This part carries the blade motor of a robotic mower and moves up and down to set the cutting height. Heights are from its flat underside, on the motor's axis.
- It slides 30 mm in a drum with a bore of 68.4 mm. A rubber wiper ring in the drum touches it between 11 and 41 mm up.
- The motor is 42 mm across and 45 long, shaft down: 8 mm shaft, 16 × 2 mm pilot, four M3 screws on a 25 mm circle.
- A shaft seal 8 × 14 × 4 keeps wet clippings out.
- A lid lies at 91 mm, and a blade shield with a 34 mm centre hole under the underside. Each has three 2.9 mm thread-forming screws on a 57 mm circle.
- The motor's lead leaves forward at 70 mm, and is fitted with its plug on.
- Torque is 0.1 N m. 50 a year.

Two things decide this part: a round outside that slides and seals, and a dry motor inside. I sinter it in PA12 with its axis upright, tumble it smooth for the wiper ring, and seal it.

The outside is 68 mm, which leaves 0.2 mm all round in the drum. The wall is 2.5 mm and the floor 4 mm. Three 7.5 mm posts run up the wall and take the lid's screws from above and the shield's from below.

The motor stands on the floor, its pilot in a 16.3 mm recess. An O-ring groove lies outside the four screw holes, so water that creeps past a screw stays out of the cup. Below the floor, an 18 mm collar makes room for the shaft seal and fits inside the shield's hole.

The lead's slot is 9 mm wide and open at the top, so the plug needn't pass through it. It starts 65.5 mm up, well above the highest point that the wiper reaches.

CAD program (build123d, mm):

```python
"""Motor cup. Its flat underside lies at z = 50, so each z here is 50 more than the height in the brief; forward is -x."""

import math
from build123d import *

DRUM_D = 78
DRUM_TOP = 168
CUP_D = 68
CUP_Z = (50, 141)
CUP_T = 2.5
CUP_CIRCLE = 57
CUP_WAY_Z = 120
BLADE_CIRCLE = 25
BLADE_SEAL = (14, 4)
BLADE_SEAL_Z = 47
PILOT = {2.2: 1.7, 2.9: 2.2, 3.5: 2.7, 4.2: 3.2}  # holes for thread-forming screws in nylon
CLEAR = {2.2: 2.6, 2.5: 2.9, 2.9: 3.4, 3: 3.4, 3.5: 4, 4: 4.5, 4.2: 4.8, 5: 5.5}


def post(xy, d, z, mode=Mode.ADD):
    """Feature: an upright round from z[0] to z[1]."""
    add(Solid.make_cylinder(d / 2, z[1] - z[0], Plane((*xy, z[0]))), mode=mode)


def boss(point, way, d, length, mode=Mode.ADD):
    """Feature: a round that starts at `point`."""
    add(Solid.make_cylinder(d / 2, length, Plane(point, z_dir=way)), mode=mode)


def bore(point, way, d, depth):
    """Feature: a hole that enters at `point`."""
    boss(point, way, d, depth, Mode.SUBTRACT)


def lead_in(point, way, d, size=0.6):
    """Feature: the chamfer at a hole's mouth."""
    add(Solid.make_cone(d / 2 + size, d / 2 - size, 2 * size, Plane(point, z_dir=way)), mode=Mode.SUBTRACT)


def turned(*profile):
    """A solid of revolution about z through (radius, z) corners."""
    with BuildPart() as piece:
        with BuildSketch(Plane.XZ):
            Polygon(*profile, align=None)
        revolve(axis=Axis.Z)
    return piece.part


def circle_of(diameter, count, start=0):
    """Points spaced evenly on a circle."""
    return [(diameter / 2 * math.cos(math.radians(a)), diameter / 2 * math.sin(math.radians(a))) for a in steps(start, start + 360, count)[:-1]]


def steps(a, b, count):
    return [a + (b - a) * (k / count) for k in range(count + 1)]


def ring_groove(bore_d, cord):
    """The groove under a face that takes an O-ring; it squeezes the cord by a quarter."""
    middle, half = (bore_d + cord) / 2, 0.65 * cord
    return turned((middle - half, 0), (middle - half, -0.75 * cord), (middle + half, -0.75 * cord), (middle + half, 0))


def cable_slot(z, width):
    """Feature: the way of the blade motor's lead. It is open at the top, so that the lead is laid in with its plug on."""
    with BuildPart(mode=Mode.PRIVATE) as slot:
        with BuildSketch(Plane.YZ):
            with Locations((0, (z + DRUM_TOP) / 2)):
                SlotCenterToCenter(DRUM_TOP - z, width, rotation=90)
        extrude(amount=-DRUM_D)
    add(slot.part, mode=Mode.SUBTRACT)


floor = CUP_Z[0] + 4
with BuildPart() as cup:
    post((0, 0), CUP_D, CUP_Z)
    chamfer(cup.faces().sort_by(Axis.Z)[0].edges(), 1)
    post((0, 0), CUP_D - 2 * CUP_T, (floor, CUP_Z[1]), Mode.SUBTRACT)
    for x, y in circle_of(CUP_CIRCLE, 3):
        post((x, y), 7.5, (floor, CUP_Z[1]))
        bore((x, y, CUP_Z[1]), (0, 0, -1), PILOT[2.9], 11)
        bore((x, y, CUP_Z[0]), (0, 0, 1), PILOT[2.9], 12)
    post((0, 0), BLADE_SEAL[0] + 4, (BLADE_SEAL_Z, CUP_Z[0]))
    post((0, 0), BLADE_SEAL[0] - 0.2, (BLADE_SEAL_Z, floor), Mode.SUBTRACT)  # seat of the shaft seal
    lead_in((0, 0, BLADE_SEAL_Z), (0, 0, 1), BLADE_SEAL[0], 0.4)
    bore((0, 0, floor), (0, 0, -1), 16.3, 2.3)
    with Locations((0, 0, floor)):
        with PolarLocations(BLADE_CIRCLE / 2, 4, start_angle=45):
            Hole(CLEAR[3] / 2)
    add(Pos(0, 0, floor) * ring_groove(33, 2), mode=Mode.SUBTRACT)  # seals the motor's face outside its screws
    cable_slot(CUP_WAY_Z, 9)

result = cup.part
```
